Design the central column of a turbomolecular pump, which holds motor and spindle in fore-vacuum and passes up to 1,100 W to 1 L/min of water at 2 bar; 200 a year. Heights from its underside: an oil sump seals at 0 (82 mm bore, three M6 on 112 mm); the pump's base, with air below it, at 36 (124 mm bore, eight M6 on 148 mm); a 47 x 14 mm bearing, on a 72 mm plate, at 46, under 374 N, or lifted by inrushing air; an 80 mm steel motor stator from 91 to 151, with 72 mm windings 18 mm beyond; the upper bearing's 106 mm housing at 166; an oil cover at 186. Two 10 mm water tubes, 22 mm apart, end 67.2 mm from the axis at 28; oil gathering at 174 must reach the lower bearing and sump; baking reaches 80 C. Three M4 on 60 mm hold the plate, four M5 on 94 mm the upper housing, whose four 6 mm oil holes share that circle, and four M4 on 115 mm the cover. The motor's leads leave through the wall above the stator, to a clip on one M4 at 112.

The motor sits in vacuum, so its heat must reach water that cannot leak in there. Five 7 mm drillings form a square loop in the flange, 8 mm below the base, where every plug and tube seal faces air.

6061 conducts the heat down to the loop. The stator is shrunk in 0.1 mm tight. At 80 C the aluminium outgrows the steel by 80 × 11.6e-6 × 60 = 0.06 mm, which leaves 0.04 mm of grip.

The lower bearing's seat is 47.3 mm with grooves for two O-rings, which damp vibration over 0.15 mm of radial travel. A shoulder 0.1 mm above the bearing stops the spindle from rising.

Four 6 mm drillings carry oil down inside the wall, 4 mm clear of the stator's bore. Two feed a funnel over the lower bearing, and two return to the sump.

The column is turned, milled and gun-drilled. Anodising protects it from the water, and is masked at the stator and base.

CAD program (FreeCAD, mm):

```python
"""Column. z = 0 is the flange's underside, on which the sump seals. The stator is shrunk in, and its heat flows down
to the water in the flange; every water joint faces the air."""

import FreeCAD as App
import Part
from FreeCAD import Vector

X, Y, Z = Vector(1, 0, 0), Vector(0, 1, 0), Vector(0, 0, 1)


def pos(x, y, z):
    return App.Placement(Vector(x, y, z), App.Rotation())


def rot(axis, angle):
    return App.Placement(Vector(0, 0, 0), App.Rotation(axis, angle))


PITCH = {3: 0.5, 4: 0.7, 5: 0.8, 6: 1, 8: 1.25, 10: 1.5, 12: 1.75}
CORE = {3: 2.5, 4: 3.3, 5: 4.2, 6: 5, 8: 6.8, 10: 8.5, 12: 10.2}
CLEAR = {3: 3.4, 4: 4.5, 5: 5.5, 6: 6.6, 8: 9, 10: 11}
PLAY, SLIP = 0.2, 0.08  # off a loose spigot, off a centring one
ALONG_X = rot(Y, 90)


def circle(d, count, z, start=0, below=False):
    """Places on a bolt circle; holes and shanks run along each place's -z."""
    return [rot(Z, start + 360 * k / count) * pos(d / 2, 0, z) * rot(X, 180 * below) for k in range(count)]


def radial(d, count, z, start=0):
    """Places round a cylinder, with holes toward its axis."""
    return [place * ALONG_X for place in circle(d, count, z, start)]


BASE_FLOOR = 38
LOWER_W = 14
SEAT_D = 47.3
SHOULDER_D = 40
DAMPER_D = 50.5
DAMPER_W = 2.5
DAMPER_OFF = 3
COLUMN_D, COLUMN_TOP_D, COLUMN_H, COLUMN_FLANGE_D, COLUMN_FLANGE_T, SPIGOT_H = 124, 123, 186, 160, 36, 4
UNDER_D, LOWER_Z, FUNNEL_Z, FUNNEL_H, MOTOR_Z, REGISTER_D, REGISTER_Z = 74, 46, 63, 3, 91, 106, 166
MOTOR_D = 80
WINDING_D = 72
WINDING_ROOM_D = 76
STATOR_FIT = 0.1  # 0.04 is left at 80 C
OIL_WAY_D, RETURN_GROOVE, FEED_ANGLE, FEED_Z, FEED_M, FEED_DEPTH = 6, (94, 6, 14), 45, 70, 8, 11
OVERFLOW_D = 4
PLATE_CIRCLE = 60
WALL_CIRCLE = 94
LEAD_Z, LEAD_WAY, CLIP_Z, CLIP_R, CLIP_SPOT = 158, (24, 10), 112, 61, 16
LOWER_SHOULDER = LOWER_Z + LOWER_W + 0.1  # the outer ring floats on its dampers
LOWER_DAMPERS = [LOWER_Z + LOWER_W / 2 + off for off in (-DAMPER_OFF, DAMPER_OFF)]
SUMP_BORE = 82
PORT_Y = 11
WATER_D = 5
TUBE_D = 10
TUBE_DROP = 8
TUBE_FROM = 67
LOOP_R, LOOP_MOUTH, LOOP_SPOT, LOOP_Z = 46, 60, (11, 12), COLUMN_FLANGE_T - TUBE_DROP
PLUG_M = 8
PLUG_PITCH = 1
PLUG_DEPTH = 10
TUBE_SPOT = (13, 2.5)
TUBE_LEAD = 11.4
COLUMN_HOLES = circle(148, 8, 0, 22.5, below=True)
SUMP_HOLES = circle(112, 3, 0, 60, below=True)
PLATE_HOLES, OVERFLOWS = [circle(PLATE_CIRCLE, 3, 0, start, below=True) for start in (75, 15)]
FEED_WAYS, RETURN_WAYS = [circle(WALL_CIRCLE, 2, 0, FEED_ANGLE + turn) for turn in (0, 90)]
FEEDS = radial(COLUMN_D, 2, FEED_Z, FEED_ANGLE)
LOOP = [(rot(Z, side) * pos(LOOP_MOUTH, y, LOOP_Z) * ALONG_X, LOOP_MOUTH - end + 4) for side, y, end in
        [(0, LOOP_R, -LOOP_R), (0, -LOOP_R, -LOOP_R), (90, LOOP_R, -LOOP_R), (90, -LOOP_R, PORT_Y), (270, LOOP_R, PORT_Y)]]
LOOP_MOUTHS = [mouth for mouth, _ in LOOP]
TUBE_SEATS = [pos(COLUMN_FLANGE_D / 2, y, LOOP_Z) * ALONG_X for y in (-PORT_Y, PORT_Y)]
LEAD_EXIT, CLIP = [pos(0, -r, z) * rot(X, 90) for r, z in ((WINDING_D / 2, LEAD_Z), (CLIP_R, CLIP_Z))]
RETAINER_HOLES = circle(WALL_CIRCLE, 4, 0, 22.5)
COVER_HOLES = circle(115, 4, 0, 45)


def up(z, places):
    """The same pattern at another height."""
    return [pos(0, 0, z) * place for place in places]


def out(distance, places):
    """The same pattern, backed off along each hole's axis."""
    return [place * pos(0, 0, distance) for place in places]


def damper_grooves(middles):
    return [(DAMPER_D, z - DAMPER_W / 2, z + DAMPER_W / 2) for z in middles]


def turned(*corners):
    """Revolves a half section; a corner is (diameter, z) or (diameter, z, chamfer)."""
    points = []
    for k, (d, z, *size) in enumerate(corners):
        corner = Vector(d / 2, 0, z)
        if size:
            for other in (corners[k - 1], corners[(k + 1) % len(corners)]):
                along = Vector(other[0] / 2, 0, other[1]) - corner
                points.append(corner + along * (size[0] / along.Length))
        else:
            points.append(corner)
    half = Part.Face(Part.makePolygon(points + points[:1]))
    return half.revolve(Vector(0, 0, 0), Z, 360)


def grooves(part, rows):
    for root, low, high in rows:
        part = part.cut(Part.makeCylinder(root / 2, high - low, Vector(0, 0, low)))
    return part


def cut_at(part, places, tool):
    return part.cut([tool.transformed(place.toMatrix()) for place in places])


def holes(part, places, d, depth):
    return cut_at(part, places, Part.makeCylinder(d / 2, depth, Vector(0, 0, 0), Vector(0, 0, -1)))


def drilled(part, places, d, depth):
    """Holes that end in the drill's point."""
    part = holes(part, places, d, depth)
    point = Part.makeCone(d / 2, 0, 0.3 * d, Vector(0, 0, 0), Vector(0, 0, -1))
    return cut_at(part, out(-depth, places), point)


def countersunk(part, places, d):
    return cut_at(part, places, Part.makeCone(d / 2, 0, d / 2, Vector(0, 0, 0), Vector(0, 0, -1)))


def tapped(part, places, m, depth):
    part = holes(part, places, m, depth)
    return holes(part, places, CORE[m], depth + 2 * PITCH[m])


def slot(width, height, depth):
    r = height / 2
    a = width / 2 - r
    edges = [Part.LineSegment(Vector(-a, -r, 0), Vector(a, -r, 0)),
             Part.Arc(Vector(a, -r, 0), Vector(a + r, 0, 0), Vector(a, r, 0)),
             Part.LineSegment(Vector(a, r, 0), Vector(-a, r, 0)),
             Part.Arc(Vector(-a, r, 0), Vector(-a - r, 0, 0), Vector(-a, -r, 0))]
    return Part.Face(Part.Wire([edge.toShape() for edge in edges])).extrude(Vector(0, 0, depth))


RETAINER_TAPS, COVER_TAPS = (up(REGISTER_Z, RETAINER_HOLES), 5, 10), (up(COLUMN_H, COVER_HOLES), 4, 8)
SUMP_TAPS, PLATE_TAPS, CLIP_TAP = (SUMP_HOLES, 6, 15), (up(LOWER_Z, PLATE_HOLES), 4, 11), ([CLIP], 4, 8)
OIL_WAYS = [(up(REGISTER_Z, FEED_WAYS), REGISTER_Z - FEED_Z), (up(REGISTER_Z, RETURN_WAYS), REGISTER_Z - RETURN_GROOVE[1] - 2)]
FEED_L = (COLUMN_D - WINDING_ROOM_D) / 2 + 1

rim, floor = COLUMN_FLANGE_D / 2, COLUMN_FLANGE_T + BASE_FLOOR + 2
column = turned(
    (UNDER_D, -SPIGOT_H), (SUMP_BORE - PLAY, -SPIGOT_H, 0.5), (SUMP_BORE - PLAY, 0), (COLUMN_FLANGE_D, 0, 0.5),
    (COLUMN_FLANGE_D, COLUMN_FLANGE_T, 0.5), (COLUMN_D - SLIP, COLUMN_FLANGE_T), (COLUMN_D - SLIP, floor),
    (COLUMN_TOP_D, floor + 2), (COLUMN_TOP_D, COLUMN_H, 0.5), (REGISTER_D + 1, COLUMN_H), (REGISTER_D, COLUMN_H - 1.4),
    (REGISTER_D, REGISTER_Z), (MOTOR_D - STATOR_FIT, REGISTER_Z, 0.5), (MOTOR_D - STATOR_FIT, MOTOR_Z),
    (WINDING_ROOM_D, MOTOR_Z), (WINDING_ROOM_D, FUNNEL_Z + FUNNEL_H), (SHOULDER_D, FUNNEL_Z),
    (SHOULDER_D, LOWER_SHOULDER), (SEAT_D, LOWER_SHOULDER), (SEAT_D, LOWER_Z, 0.5), (UNDER_D, LOWER_Z))
column = grooves(column, [*damper_grooves(LOWER_DAMPERS), RETURN_GROOVE])
column = holes(column, COLUMN_HOLES, CLEAR[6], COLUMN_FLANGE_T)
# Oil comes down inside the wall: two ways feed the funnel over the lower bearing, two return to the sump
for places, depth in OIL_WAYS:
    column = drilled(column, places, OIL_WAY_D, depth)
column = holes(column, FEEDS, CORE[FEED_M], FEED_L)
column = holes(column, FEEDS, FEED_M, FEED_DEPTH)
column = holes(column, up(LOWER_Z, OVERFLOWS), OVERFLOW_D, FEED_Z - LOWER_Z)
# Water: tube seats, cross holes and the plugged loop
column = holes(column, TUBE_SEATS, *TUBE_SPOT)
column = countersunk(column, out(-TUBE_SPOT[1], TUBE_SEATS), TUBE_LEAD)
column = holes(column, TUBE_SEATS, TUBE_D, rim - TUBE_FROM)
column = holes(column, TUBE_SEATS, WATER_D, rim - LOOP_R)
column = holes(column, out(LOOP_SPOT[1], LOOP_MOUTHS), *LOOP_SPOT)
column = holes(column, LOOP_MOUTHS, PLUG_M, PLUG_DEPTH)
for mouth, depth in LOOP:
    column = holes(column, [mouth], PLUG_M - PLUG_PITCH, depth)
# The leads' way out, through which the dry motor room also breathes, and their clip's seat
column = cut_at(column, [LEAD_EXIT], slot(*LEAD_WAY, COLUMN_D / 2))
column = holes(column, out(1, [CLIP]), CLIP_SPOT, 1)
for row in (RETAINER_TAPS, COVER_TAPS, SUMP_TAPS, PLATE_TAPS, CLIP_TAP):
    column = tapped(column, *row)

result = column.removeSplitter()
Part.show(result)
```
